- Tilts a water lance and feeds it with water at 200 bar.
- Datum: lance axis crossing the tilt axis; the drive is on the positive side.
- Bearings: bore 12 mm, from 10 to 16 mm on both sides.
- Water enters at the negative end through a rotary joint with a female G1/8 thread; the joint's face is at −18.5.
- The lance screws in square to the shaft: M10 × 1, on a flat sealing ring 13.5 mm outside. The seat is 10.5 mm from the tilt axis.
- Worm wheel: bore 10 mm, 12 wide, centred at +28, with a 3 mm key.
- An angle sensor at +37 reads a 6 × 2.5 mm magnet in the shaft's end.
- Drive torque peaks at 5 N m; recoil is 50 N along the lance.
- 60 a year.

Water and torque use opposite ends, so only half of the shaft is hollow. A 5 mm bore runs from the G1/8 end to just past the middle, where it meets the lance port. The drive end stays solid: 5 N m on 10 mm gives 5000 / 196 = 25.5 MPa before the keyway.

Stainless 316 stands the water. At the thread's relief, 8.4 mm outside, 200 bar gives a hoop stress of about 42 MPa.

A 26 mm hub fills the slot between the bearings. A flat 10.5 mm from the axis is 15.3 mm wide there, enough for the 13.5 mm sealing ring, and leaves 9 mm of thread. Shoulders of 15 mm touch only the bearings' inner rings.

The shaft steps down to 10 mm for the worm wheel, which a key and a circlip hold. It ends at 36.5, half a millimetre from the sensor, with the magnet let in flush. It is turned, then flat, port and keyway are milled.

The part in build123d (millimetres):

```python
"""Tilt shaft."""

from build123d import *

G18 = (9.728, 0.907)
SHAFT_CLIPS = {8: (7.6, 0.8), 10: (9.6, 1), 12: (11.5, 1), 20: (19, 1.2)}  # DIN 471: groove, thickness
KEY_DEPTHS = {3: (1.8, 1.4), 4: (2.5, 1.8)}  # DIN 6885: keyway in shaft and hub
SLIDE = 0.03  # taken off a shaft that slides into an H7 bore
LEAD = 0.5  # lead-in chamfer
HEAD_KEY_L = 10  # length of the worm wheel's key
SLOT_Z = 10
TILT_HUB_D, TILT_FLAT, TILT_SHAFT_D = 26, 10.5, 12
TILT_ENDS, TILT_SHOULDER = (-26, 36.5), -18.5
WORM_Z = 28
WORM_WHEEL_W = 12
WORM_WHEEL_BORE = 10
PIPE_BORE = 5
LANCE_THREAD = 10
UP, DOWN = (Align.CENTER, Align.CENTER, Align.MIN), (Align.CENTER, Align.CENTER, Align.MAX)
FROM_BELOW = (180, 0, 0)


def from_above(points, z):
    return Locations(*[(x, y, z) for x, y in points])


def from_below(points, z):
    return Locations(*[Location((x, y, z), FROM_BELOW) for x, y in points])


def drilled(d, depth, lead=0):
    """A hole down from each current location, with a lead-in chamfer."""
    Cylinder(d / 2, depth, align=DOWN, mode=Mode.SUBTRACT)
    if lead:
        Cone(d / 2, d / 2 + lead, lead, align=DOWN, mode=Mode.SUBTRACT)


def shaft(start, *steps, way=-1):
    """(diameter, z) along a turned face. A step is its diameter and where it ends, then the chamfers at its start and end."""
    points = []
    for d, end, first, last in ((*step, 0, 0)[:4] for step in steps):
        points += [(d + 2 * way * first, start), (d, start + first)] if first else [(d, start)]
        points += [(d, end - last), (d + 2 * way * last, end)] if last else [(d, end)]
        start = end
    return [p for p, before in zip(points, [None] + points) if p != before]


def half_section(outside, inside=None):
    inside = inside or [(0, outside[0][1]), (0, outside[-1][1])]
    with BuildSketch(Plane.XZ) as section:
        Polygon(*[(d / 2, z) for d, z in outside + inside[::-1]], align=None)
    return section.sketch


def key_seat(shaft_d, width, middle):
    """The floor of a keyway on the +x side of a shaft along z."""
    return Plane((shaft_d / 2 - KEY_DEPTHS[width][0], 0, middle), x_dir=(0, 0, 1), z_dir=(1, 0, 0))


def slot_sketch(length, width):
    with BuildSketch() as slot:
        SlotOverall(length, width)
    return slot.sketch


WHEEL_SEAT_Z = WORM_Z - WORM_WHEEL_W / 2
TILT_CLIP_Z = WHEEL_SEAT_Z + WORM_WHEEL_W
TILT_OUT = shaft(TILT_ENDS[0], (G18[0], TILT_SHOULDER - 1.5, 0.7), (G18[0] - 1.3, TILT_SHOULDER),  # G1/8 for the union's rotor
                 (TILT_SHAFT_D - SLIDE, -SLOT_Z - 7, 0.3), (TILT_SHAFT_D, -SLOT_Z), (15, 1 - SLOT_Z),
                 (TILT_HUB_D, SLOT_Z - 1, LEAD, LEAD), (15, SLOT_Z), (TILT_SHAFT_D, WHEEL_SEAT_Z, 0, 0.3),
                 (WORM_WHEEL_BORE - SLIDE, TILT_CLIP_Z), (SHAFT_CLIPS[10][0], TILT_CLIP_Z + 1.1), (WORM_WHEEL_BORE - SLIDE, TILT_ENDS[1], 0, LEAD))
TILT_KEY_SEAT = key_seat(WORM_WHEEL_BORE, 3, WORM_Z)
LANCE_PORT = 9  # depth of its thread
TILT_BORE_DEPTH, ENCODER_MAGNET = 2 - TILT_ENDS[0], (6, 2.5)

with BuildPart() as tilt:
    revolve(half_section(TILT_OUT), Axis.Z)
    with from_below([(0, 0)], TILT_ENDS[0]):
        drilled(PIPE_BORE, TILT_BORE_DEPTH)
    with from_above([(0, 0)], TILT_ENDS[1]):
        drilled(ENCODER_MAGNET[0] + 0.05, ENCODER_MAGNET[1])
    with Locations(Location((-TILT_FLAT, 0, 0), (0, -90, 0))):  # seat and port for the lance
        Box(TILT_HUB_D, TILT_HUB_D, TILT_HUB_D, align=UP, mode=Mode.SUBTRACT)
        drilled(LANCE_THREAD, LANCE_PORT)
        drilled(LANCE_THREAD - 1, LANCE_PORT + 2)
    extrude(TILT_KEY_SEAT * slot_sketch(HEAD_KEY_L, 3), 3, mode=Mode.SUBTRACT)

result = tilt.part
```
